- A torch carriage runs along a horizontal track. This part carries the track on, unsupported, to reach work behind the machine.
- Datum: the rear end of the existing track, a section 150 mm wide and 250 mm high, at its centre.
- Carriage: 200 kg, centred up to 2120 mm behind the datum.
- Two rails on the side toward the seam, on 40 mm wide pads 85 mm above and below the centre; they end 2510 mm back.
- A toothed rack on top: M6 screws every 255 mm from 206 mm back, 16 mm off centre away from the seam.
- Two tray brackets on the other side: pairs of M8 screws 140 mm apart, 60 mm above centre, around 370 and 1410 mm back.
- Sag over this length below 1 mm.
- Three a year.

To continue the track without a step, the extension has the same outside section: a 150 x 250 mm hollow section with an 8 mm wall, in S355, butt-welded to the track. It is sawn to 2534 mm, which takes it 24 mm past the ends of the rails.

Stiffness decides the wall. The section has 50 x 10⁶ mm⁴, so 2 kN at 2120 mm bends it by 2000 x 2120³ / (3 x 206,000 x 50 x 10⁶) = 0.6 mm. The tube weighs 120 kg, and pads, rails, rack and trays about 80 kg more. Spread evenly, that is 0.77 N/mm and adds 0.77 x 2120² x (6 x 2534² - 4 x 2534 x 2120 + 2120²) / (24 x 206,000 x 50 x 10⁶) = 0.3 mm under the carriage. Together that is 0.9 mm, just below the 1 mm allowed. A closed tube also resists the twist from a carriage that hangs on one side.

The corner radius is 16 mm, so the side is flat to 109 mm from the centre, and the outer edges of the pads, at 105 mm, still lie on it.

Four M8 holes for the trays are drilled in a jig, and nine M6 holes for the rack after welding, in line with those of the track. The 8 mm wall takes their threads directly.

The part in build123d (millimetres):

```python
"""Track extension.

x runs forward along the track, y toward the seam, z up. The datum, the centre of the existing track's rear end, lies at (-2130, -377, 2485)."""

import math
from build123d import *

X, Y, Z = Vector(1, 0, 0), Vector(0, 1, 0), Vector(0, 0, 1)
CUT = Mode.SUBTRACT
UPRIGHT = (Align.CENTER, Align.CENTER, Align.MIN)


def both(half, about=0):
    return about - half, about + half


def row(count, pitch, about=0):
    return [about + (k - (count - 1) / 2) * pitch for k in range(count)]


def grid(xs, ys, zs):
    xs, ys, zs = (v if isinstance(v, (tuple, list)) else [v] for v in (xs, ys, zs))
    return [Vector(x, y, z) for x in xs for y in ys for z in zs]


def aim(point, way):
    """The place at a point whose z axis lies along way."""
    return Plane(point, x_dir=Y if abs(way.X) > 0.9 else X, z_dir=way).location


def seats(points, way, *places):
    """Places for screws at these points, heads toward way, repeated at each of the places."""
    return [place * aim(point, way) for place in places or [Pos()] for point in points]


TRACK = (150, 250, 8)
TRACK_Y = -377
TRACK_Z = 2485
TRACK_REAR = -4664
TRACK_SPLICE = -2130
TRACK_BACK, TRACK_FACE = both(TRACK[0] / 2, TRACK_Y)
TRACK_BOTTOM, TRACK_TOP = both(TRACK[1] / 2, TRACK_Z)
CARRIAGE_X = -3700
MODULE = 2
PINION_TEETH = 20
RACK_TEETH = 953
RACK_SIDE, RACK_PITCH, PINION_X, PINION_Y = 20, math.pi * MODULE, -150, -362
RACK_L, RACK_OVERRUN = RACK_TEETH * RACK_PITCH, 93.5 * RACK_PITCH
RACK = Pos(CARRIAGE_X + PINION_X - RACK_OVERRUN, PINION_Y - MODULE * PINION_TEETH / 2, TRACK_TOP)  # on the pitch line, at the rear end
RACK_SCREWS = grid(row(24, 255, RACK_L / 2), -11, RACK_SIDE)
TRAY_BRACKET_X = (-3540, -2500)
TRAY_PAD = (200, 10, 110)
TRAY_PAD_Z = 2545
TRAY_PAD_BOLTS = grid(both(70), TRACK_BACK - TRAY_PAD[1], TRAY_PAD_Z)


def holes(d, points, way, depth=None):
    """Holes that go in along way, to a depth or right through."""
    with Locations(*seats(points, way)):
        if depth:
            Cylinder(d / 2, depth, align=UPRIGHT, mode=CUT)
        else:
            Hole(d / 2)


def box_section(plane, w, h, wall):
    with BuildSketch(plane) as section:
        RectangleRounded(w, h, 2 * wall)
        RectangleRounded(w - 2 * wall, h - 2 * wall, wall, mode=CUT)
    return section.sketch


def track_tube(start, end):
    extrude(box_section(Plane((start, TRACK_Y, TRACK_Z), x_dir=Y, z_dir=X), *TRACK), amount=end - start)
    holes(6, [p for p in (RACK.position + screw - Z * RACK_SIDE for screw in RACK_SCREWS) if start < p.X < end], -Z, TRACK[2])


with BuildPart() as tube:
    track_tube(TRACK_REAR, TRACK_SPLICE)
    holes(8, [p + Vector(x, TRAY_PAD[1]) for x in TRAY_BRACKET_X for p in TRAY_PAD_BOLTS], Y, TRACK[2])

result = tube.part
```
